This is the fixed housing of an axial cooling fan, 40 × 40 × 20 mm, held by M3 screws on a 32 mm square; 500,000 are needed a year, flame class V-0, for 0 to 60 °C. Heights are from the outlet face, angles anticlockwise seen from the inlet: a 36.6 mm rotor turns between 5.6 and 19 mm, and on the axis stands a 7.5 mm brass tube, starting at 2.1 mm, with a 6.7 mm groove from 2.7 to 3.6 mm. A 22.5 mm board lies with its underside at 4.4 mm and a 1.8 mm keying hole at radius 9.2 mm, 270°; its three 1.1 mm leads start at radius 8.6 mm, 107 to 141°, and leave at the 180° side. A 4 mm clip is slid on from 270° at 1.6 mm, a 20 × 0.1 mm label covers the middle, and the tube may be pushed with 20 N.

Air must pass with little loss while the middle carries a motor, so I use a round duct in the square and a base on three struts. It is moulded in PBT-GF30 V0 round the tube, whose groove locks it in a boss. The throat is 37.6 mm, which leaves 0.5 mm at the rotor's tips, and both ends flare towards the corners.

The struts are 2.5 mm deep and up to 2 mm wide. A 20 N push bends them to about 21 MPa. Side slides form the waist between 2.5 mm flanges, and closed posts round the screw holes keep long screws from bending these.

The boss ends at 4.1 mm, 0.3 mm short of the board, and a peg enters the board's hole. A 4.1 mm channel beside one strut takes the three leads side by side. A well and a side bay give the clip's tool room, and the label covers both from a recess 0.15 mm deep.

The model, in FreeCAD:

```python
"""Frame."""

import FreeCAD as App
import Part
from FreeCAD import Vector
from math import atan2, cos, degrees, hypot, radians, sin, sqrt, tan

SIDE, DEPTH, CORNER_R, EDGE_R, FLANGE = 40, 20, 4, 0.3, 2.5
HOLE_PITCH, HOLE_D, POST_R, POST_BLEND = 32, 3.6, 3.1, 1.5
DUCT_R, THROAT_R, MOUTH_R, MOUTH_FLATS = 21, 18.8, 19.75, 38.2
OUTLET_FLARE = 5
PARTING_STEP = 0.15  # a step in the duct where the mould's halves meet
INLET_FLARE = 2.5
DRAFT, SLIDE_DRAFT, SHUT_DRAFT = 0.6, 1, 3  # the last is for struts, and where steel shuts on steel
BASE_R = 11.35
BASE_T, SKIRT_T = 1.4, 1.2
STRUTS, STRUT_ANGLE, STRUT_W, STRUT_H, STRUT_BLEND = 3, -9, 2, 2.5, 0.5
CHANNEL_W, CHANNEL_Z = 4.1, 3.4
CHANNEL_T, CHANNEL_END, CHANNEL_GAP, ENTRY_W = 0.9, -5.5, 0.2, 2  # the leads swing into the channel through a gap in the base's skirt
GUIDE_T, GUIDE_Z, GUIDE_END = 1.1, 2, -15.2
SLOT_Y, SLOT_W = 10.4, 1.5
POCKET = [(-SIDE / 2, SLOT_Y), (-15, SLOT_Y), (-16.4, 12), (-18.5, 13.4), (-SIDE / 2, 13.4)]
NOTCH = [(-SIDE / 2, 6), (-16.7, 12.3), (-SIDE / 2, 15.7)]
MARK_AT, MARK_D, MARK_DEPTH, PIP_D = (12.3, -18.1), 2.4, 0.3, 1.2
LABEL_D = 20
LABEL_SINK = 0.15
LABEL_PLAY = 0.15
WELL_R, WELL_Z, BOSS_WALL, BOSS_R, BOSS_Z = 5, 2.1, 1.3, 5, 4.1  # the boss stays 0.3 clear of the board
BAY_ANGLE, BAY_R, BAY_W = 270, 8.7, 5.5  # a bay in the well for the clip's applicator
PEG_R, PEG_D = 9.2, 1.5  # a peg on the bay's roof keys the board, and with it the stator
TUBE_FOOT_D = 7.5
TUBE_D = 6.5
TUBE_END = 14.4
TUBE_CHAMFER = 0.2
KEY_Z, KEY_W, KEY_D = 2.7, 0.9, 6.7  # groove that locks the tube in the frame
BOARD_Z = 4.4
BOARD_T = 0.8
STACK_Z = 9.2


def polar(r, angle):
    return r * cos(radians(angle)), r * sin(radians(angle))


def swung(x, y, angle):
    """The point (x, y) turned about the axis."""
    return polar(hypot(x, y), degrees(atan2(y, x)) + angle)


def spun(shape, angle):
    """The shape turned about the axis."""
    return shape.rotated(Vector(0, 0, 0), Vector(0, 0, 1), angle)


def lean(length, angle=DRAFT):
    return length * tan(radians(angle))


def turned(*profile):
    """A profile of (r, z) revolved about the axis."""
    points = [Vector(r, 0, z) for r, z in profile]
    face = Part.Face(Part.makePolygon(points + points[:1]))
    return face.revolve(Vector(0, 0, 0), Vector(0, 0, 1), 360)


def prism(outline, z, height):
    points = [Vector(x, y, z) for x, y in outline]
    return Part.Face(Part.makePolygon(points + points[:1])).extrude(Vector(0, 0, height))


def square(side):
    """A square block about the axis, as deep as the frame."""
    return Part.makeBox(side, side, DEPTH, Vector(-side / 2, -side / 2, 0))


def waist(reach=SIDE):
    """The room between the flanges; it opens outward, as draft for the mould's slides."""
    inner, outer = FLANGE + lean(DUCT_R - THROAT_R, SLIDE_DRAFT), FLANGE - lean(reach - DUCT_R, SLIDE_DRAFT)
    return turned((THROAT_R, inner), (reach, outer), (reach, DEPTH - outer), (THROAT_R, DEPTH - inner))


def spider(z):
    """Outline of the motor base with its tangent struts, drafted from the struts' backs to z."""
    grow = lean(z - STRUT_H, SHUT_DRAFT)
    r, inner = BASE_R + grow, BASE_R - STRUT_W - grow
    # centre of the blend in the crotch between strut and base
    blend_r = BASE_R + STRUT_BLEND
    blend_y = BASE_R - STRUT_W - STRUT_BLEND
    blend_x = -sqrt(blend_r**2 - blend_y**2)
    # where the blend meets the base, and the middles of both arcs
    crotch = degrees(atan2(blend_y, blend_x))
    foot = polar(r, crotch)
    mid_x, mid_y = polar(STRUT_BLEND - grow, (crotch - 90) / 2)
    base_mid = polar(r, (crotch + 90 + 360 / STRUTS) / 2)

    def at(x, y, k):
        return Vector(*swung(x, y, STRUT_ANGLE + k * 360 / STRUTS), z)

    plan = []
    for k in range(STRUTS):
        plan += [
            Part.makePolygon([at(0, r, k), at(-SIDE / 2, r, k), at(-SIDE / 2, inner, k), at(blend_x, inner, k)]),
            Part.Arc(at(blend_x, inner, k), at(blend_x + mid_x, blend_y + mid_y, k), at(*foot, k)).toShape(),
            Part.Arc(at(*foot, k), at(*base_mid, k), at(0, r, k + 1)).toShape(),
        ]
    return Part.Wire(plan)


def drafted_spider(z):
    """From the struts' backs to z: struts widen toward the inlet, and so does the room behind them."""
    return Part.makeLoft([spider(STRUT_H), spider(z)], True, True)


def beside_strut(z, height, start, width, end=0):
    """A strip along the lead strut, from `start` off its inner side, reaching from the frame to `end`."""
    corner = Vector(-SIDE / 2 - 2, BASE_R - STRUT_W - start - width, z)
    return spun(Part.makeBox(SIDE / 2 + 2 + end, width, height, corner), STRUT_ANGLE)


def base_hollow():
    """The base is a shallow cup, open toward the lead channel."""
    height = STRUT_H - BASE_T
    foot = Vector(0, 0, BASE_T)
    return (
        beside_strut(BASE_T, height, 0, CHANNEL_W + ENTRY_W)
        .common(Part.makeCylinder(BASE_R + STRUT_W, height, foot))
        .fuse(Part.makeCylinder(BASE_R - SKIRT_T, height, foot))
    )


def channel_floor(z, height):
    foot = Vector(0, 0, z)
    ring = Part.makeCylinder(MOUTH_R, height, foot).cut(Part.makeCylinder(BASE_R + CHANNEL_GAP, height, foot))
    return (
        beside_strut(z, height, -STRUT_W, STRUT_W + CHANNEL_W, CHANNEL_END)
        .fuse(beside_strut(z, height, CHANNEL_W, GUIDE_T, GUIDE_END))
        .common(ring)
    )


def lead_pocket():
    """The leads cross the duct wall here and pass behind the two lips of the flange."""
    return (
        beside_strut(0, CHANNEL_Z, 0, CHANNEL_W, -10)
        .fuse(prism(POCKET, 0, CHANNEL_Z))
        .common(square(MOUTH_FLATS))
        .fuse(Part.makeBox(4, SLOT_W, CHANNEL_Z, Vector(-SIDE / 2 - 2, SLOT_Y - SLOT_W / 2, 0)))
    )


def lead_notch(z):
    """The notch from z up, its flanks carried on past the frame's side."""
    tip_x, tip_y = NOTCH[1]
    flanks = [(2 * x - tip_x, 2 * y - tip_y) for x, y in NOTCH]
    return prism(flanks, z, DEPTH)


def airway():
    """The throat, flared at both ends as far as the square allows."""
    inlet_z = DEPTH - INLET_FLARE
    throat = turned(
        (0, 0), (MOUTH_R, 0), (THROAT_R + PARTING_STEP, OUTLET_FLARE), (THROAT_R, OUTLET_FLARE),
        (THROAT_R + lean(inlet_z - OUTLET_FLARE), inlet_z), (MOUTH_R, DEPTH), (0, DEPTH),
    )
    # the seam of the flare lies behind a strut
    return spun(throat, 19).common(square(MOUTH_FLATS))


def drafted_bay(half, end, z, height):
    """A strip from the axis along x, rounded about `end`, that narrows upward."""
    def plan(half, z):
        sides = [Vector(end, half, z), Vector(0, half, z), Vector(0, -half, z), Vector(end, -half, z)]
        return Part.Wire([Part.makePolygon(sides), Part.Arc(sides[3], Vector(end + half, 0, z), sides[0]).toShape()])

    return Part.makeLoft([plan(half, z), plan(half - lean(height, SHUT_DRAFT), z + height)], True, True)


def motor_boss():
    """It holds the tube, roofs the clip's well and bay, and carries the board's peg."""
    roof = WELL_Z + BOSS_WALL
    hub, rim, half = WELL_R + BOSS_WALL, BASE_R - SKIRT_T / 2, BAY_W / 2 + BOSS_WALL
    height = roof - BASE_T
    narrowing = lean(height, SHUT_DRAFT)
    foot = Vector(0, 0, BASE_T)
    peg_top = BOARD_Z + BOARD_T + 0.4
    peg = Part.makeCone(PEG_D / 2 + 0.05, PEG_D / 2 - 0.05, peg_top - roof, Vector(*polar(PEG_R, BAY_ANGLE), roof))
    body = Part.makeCone(hub, hub - narrowing, height, foot).fuse(drafted_bay(half, BASE_R, BASE_T, height))
    return (
        spun(body, BAY_ANGLE)
        .common(Part.makeCone(rim, rim - narrowing, height, foot))
        .fuse(Part.makeCone(BOSS_R + 0.1, BOSS_R, BOSS_Z - roof, Vector(0, 0, roof)))
        .fuse(peg)
    )


def clip_well():
    half = BAY_W / 2
    well = Part.makeCone(WELL_R, WELL_R - lean(WELL_Z, SHUT_DRAFT), WELL_Z)
    return spun(well.fuse(drafted_bay(half, BAY_R - half, 0, WELL_Z)), BAY_ANGLE)


def tube_blank():
    """The bearing tube's outside: a knurled foot, a shoulder for the stator, and its seat."""
    foot, key, seat = TUBE_FOOT_D / 2, KEY_D / 2, TUBE_D / 2
    return turned((0, WELL_Z), (foot, WELL_Z), (foot, KEY_Z), (key, KEY_Z), (key, KEY_Z + KEY_W), (foot, KEY_Z + KEY_W), (foot, STACK_Z),
                  (seat, STACK_Z), (seat, TUBE_END - TUBE_CHAMFER), (seat - TUBE_CHAMFER, TUBE_END), (0, TUBE_END))


def duct_and_posts():
    """The duct's outside with the screw posts blended into it."""
    post = hypot(HOLE_PITCH / 2, HOLE_PITCH / 2)
    # centre of the blend between duct and post, with the post on the x axis
    from_duct, from_post = DUCT_R + POST_BLEND, POST_R + POST_BLEND
    blend_x = (from_duct**2 - from_post**2 + post**2) / (2 * post)
    blend_y = sqrt(from_duct**2 - blend_x**2)
    # where the blend meets the duct and the post
    duct_x, duct_y = blend_x * DUCT_R / from_duct, blend_y * DUCT_R / from_duct
    post_x, post_y = post + (blend_x - post) * POST_R / from_post, blend_y * POST_R / from_post
    # the middle of the blend
    mid_angle = degrees(atan2(-blend_y, -blend_x) + atan2(-blend_y, post - blend_x)) / 2
    mid_x, mid_y = polar(POST_BLEND, mid_angle)
    mid_x, mid_y = blend_x + mid_x, blend_y + mid_y

    def at(x, y, k):
        return Vector(*swung(x, y, 45 + 90 * k), FLANGE / 2)

    plan = []
    for k in range(4):
        plan += [
            Part.Arc(at(duct_x, duct_y, k - 1), Vector(*polar(DUCT_R, 90 * k), FLANGE / 2), at(duct_x, -duct_y, k)),
            Part.Arc(at(duct_x, -duct_y, k), at(mid_x, -mid_y, k), at(post_x, -post_y, k)),
            Part.Arc(at(post_x, -post_y, k), at(post + POST_R, 0, k), at(post_x, post_y, k)),
            Part.Arc(at(post_x, post_y, k), at(mid_x, mid_y, k), at(duct_x, duct_y, k)),
        ]
    outline = Part.Wire([arc.toShape() for arc in plan])
    return Part.Face(outline).extrude(Vector(0, 0, DEPTH - FLANGE))


floor_top = CHANNEL_Z + CHANNEL_T
motor_base = (
    drafted_spider(OUTLET_FLARE)  # pads fill the flare behind the struts
    .fuse(channel_floor(floor_top, OUTLET_FLARE - floor_top))
    .cut(Part.makeCylinder(THROAT_R, 2 * DEPTH, Vector(0, 0, -DEPTH)))
    .fuse(drafted_spider(0))
    .fuse(channel_floor(STRUT_H, floor_top - STRUT_H))  # lead channel
    .fuse(beside_strut(GUIDE_Z, STRUT_H - GUIDE_Z, CHANNEL_W, GUIDE_T, GUIDE_END))
    .cut(base_hollow())
    .cut(beside_strut(STRUT_H, CHANNEL_Z - STRUT_H, 0, CHANNEL_W))
    .fuse(motor_boss())
    .cut(clip_well())  # the label covers it
    .cut(tube_blank())
    .cut(Part.makeCylinder(LABEL_D / 2 + LABEL_PLAY, 2 * LABEL_SINK, Vector(0, 0, -LABEL_SINK)))
    .common(Part.makeCylinder(MOUTH_R + 0.1, 2 * DEPTH, Vector(0, 0, -DEPTH)))
)

duct = duct_and_posts().common(square(SIDE)).cut(lead_notch(0))

block = square(SIDE)
block = block.makeFillet(CORNER_R, [e for e in block.Edges if e.BoundBox.ZLength > DEPTH / 2])
block = block.makeFillet(EDGE_R, [e for e in block.Edges if e.BoundBox.ZLength < DEPTH / 2])
frame = (
    block
    .cut(lead_notch(DEPTH / 2))  # the leads can be led back through the inlet flange
    .cut(waist())
    .fuse(duct)
    .cut(airway())
    .cut(lead_pocket())
    .fuse(motor_base)
)

# cored from both ends
screw_hole = turned((0, 0), (HOLE_D / 2, 0), (HOLE_D / 2 - lean(DEPTH / 2), DEPTH / 2), (HOLE_D / 2, DEPTH), (0, DEPTH))
for x in (-HOLE_PITCH / 2, HOLE_PITCH / 2):
    for y in (-HOLE_PITCH / 2, HOLE_PITCH / 2):
        frame = frame.cut(screw_hole.translated(Vector(x, y, 0)))

# two round marks; the gate stands in the one at MARK_AT
for x, y in (MARK_AT, (-MARK_AT[0], -MARK_AT[1])):
    centre = Vector(x, y, 0)
    mark = Part.makeCylinder(MARK_D / 2, MARK_DEPTH, centre).cut(Part.makeCylinder(PIP_D / 2, MARK_DEPTH, centre))
    frame = frame.cut(mark)

result = frame.removeSplitter()
Part.show(result)
```
